When a fitter works on one splice tray, up to ten trays above it have to stay lifted, and this hand tool props them. It plugs into the plate that carries the hinges. That plate has sockets 6.4 x 2.2 mm and 6 mm deep, at ±27 mm from the centre line and 1.5 mm below the lowest lifted tray's hinge axis. The axis lies 2.15 mm in front of the plate's surface, and the tray's floor runs 4 mm above the axis. The trays must rest at least 10° above level, and their weight presses on the prop with about 25 N close to the hinge. Between jobs it is stored on a split stud 5 mm across, with barbs 6.2 mm up. 4,000 a year.

The tool is a wedge with two tongues, 6.2 x 2 mm. They are 20 mm long and the sockets are 6 mm deep, so the wide end stands 14 mm off the plate. That end is 12 mm high. Its edge meets the tray's floor about 12 mm out from the hinge axis and 9.5 mm above it, which holds the tray some 23° above level. Under ten trays it sinks by an estimated 6°, still inside the limit.

The tongues decide the material. 25 N at 14 mm is 350 N·mm, which puts about 42 MPa in the pair. ABS would be at its yield, so I use 30% glass-filled nylon.

It is moulded in a straight pull, as a hollow body with 2 mm walls that narrows from 64 to 36 mm as a grip. A 5.2 mm square hole takes the storage stud, with a flat cut round it for the barbs.

CAD program (FreeCAD, mm):

```python
"""Tray wedge, as it stands in use: z up from its underside, y toward the plate, origin at the middle of the storage hole."""

import math

import FreeCAD as App
import Part
from FreeCAD import Vector

draft = 0.6  # on most moulded walls
wall = 2  # of the organiser's mouldings
slot_x = 27
slot_size = (6.4, 2.2)
stud_h = 6.2
stud_hole = 5.2
wedge_ends = ((-17, 36, 4.5), (64, 64, 12))  # y, width, height
tongue_l, tongue_play = 20, 0.2  # plugged in under a lifted tray, the wedge holds it some 23 degrees above level


def wedge_body(inset):
    """With an inset, its hollow."""
    (y0, w0, h0), (y1, w1, h1) = wedge_ends
    lean = math.tan(math.radians(draft))
    slope = (h1 - h0) / (y1 - y0)

    # side view, with drafted ends and a sloping top
    front, back = y0 + inset, y1 - inset
    z_front = (h0 - inset + slope * (front - y0)) / (1 - slope * lean)
    z_back = (h0 - inset + slope * (back - y0)) / (1 + slope * lean)
    profile = Part.makePolygon([
        Vector(-w1, front, 0),
        Vector(-w1, back, 0),
        Vector(-w1, back - z_back * lean, z_back),
        Vector(-w1, front + z_front * lean, z_front),
        Vector(-w1, front, 0),
    ])
    body = Part.Face(profile).extrude(Vector(2 * w1, 0, 0))

    # hollow flanks, each drafted as part of a large cone
    sagitta = 2
    start, end = Vector(w0 / 2, y0, 0), Vector(w1 / 2, y1, 0)
    chord = end - start
    radius = chord.Length ** 2 / (8 * sagitta) + sagitta / 2
    outward = Vector(chord.y, -chord.x, 0).normalize()
    centre = (start + end) * 0.5 + outward * (radius - sagitta)
    flank = Part.makeCone(radius + inset, radius + inset + h1 * lean, h1, centre)
    return body.cut(flank).cut(flank.mirror(Vector(0, 0, 0), Vector(1, 0, 0)))


wedge = wedge_body(0).cut(wedge_body(wall))

# tongues for the slots of a groove plate
tongue_w = slot_size[0] - tongue_play
tongues = [
    Part.makeBox(
        tongue_w, tongue_l + 1, slot_size[1] - tongue_play,
        Vector(x - tongue_w / 2, wedge_ends[1][0] - 1, 0),
    )
    for x in (slot_x, -slot_x)
]
wedge = wedge.multiFuse(tongues)

wedge = wedge.cut(Part.makeBox(stud_hole, stud_hole, 20, Vector(-stud_hole / 2, -stud_hole / 2, 0)))
slot = Part.Wire([
    Part.Arc(Vector(7, 41.5, 0), Vector(0, 48.5, 0), Vector(-7, 41.5, 0)).toShape(),
    Part.LineSegment(Vector(-7, 41.5, 0), Vector(-7, 38.5, 0)).toShape(),
    Part.Arc(Vector(-7, 38.5, 0), Vector(0, 31.5, 0), Vector(7, 38.5, 0)).toShape(),
    Part.LineSegment(Vector(7, 38.5, 0), Vector(7, 41.5, 0)).toShape(),
])
wedge = wedge.cut(Part.Face(slot).extrude(Vector(0, 0, 20)))

# flat for the barbs
wedge = wedge.cut(Part.makeBox(11, 9, 3, Vector(-5.5, -4.5, stud_h - 0.05)))

result = wedge.removeSplitter()
Part.show(result)
```
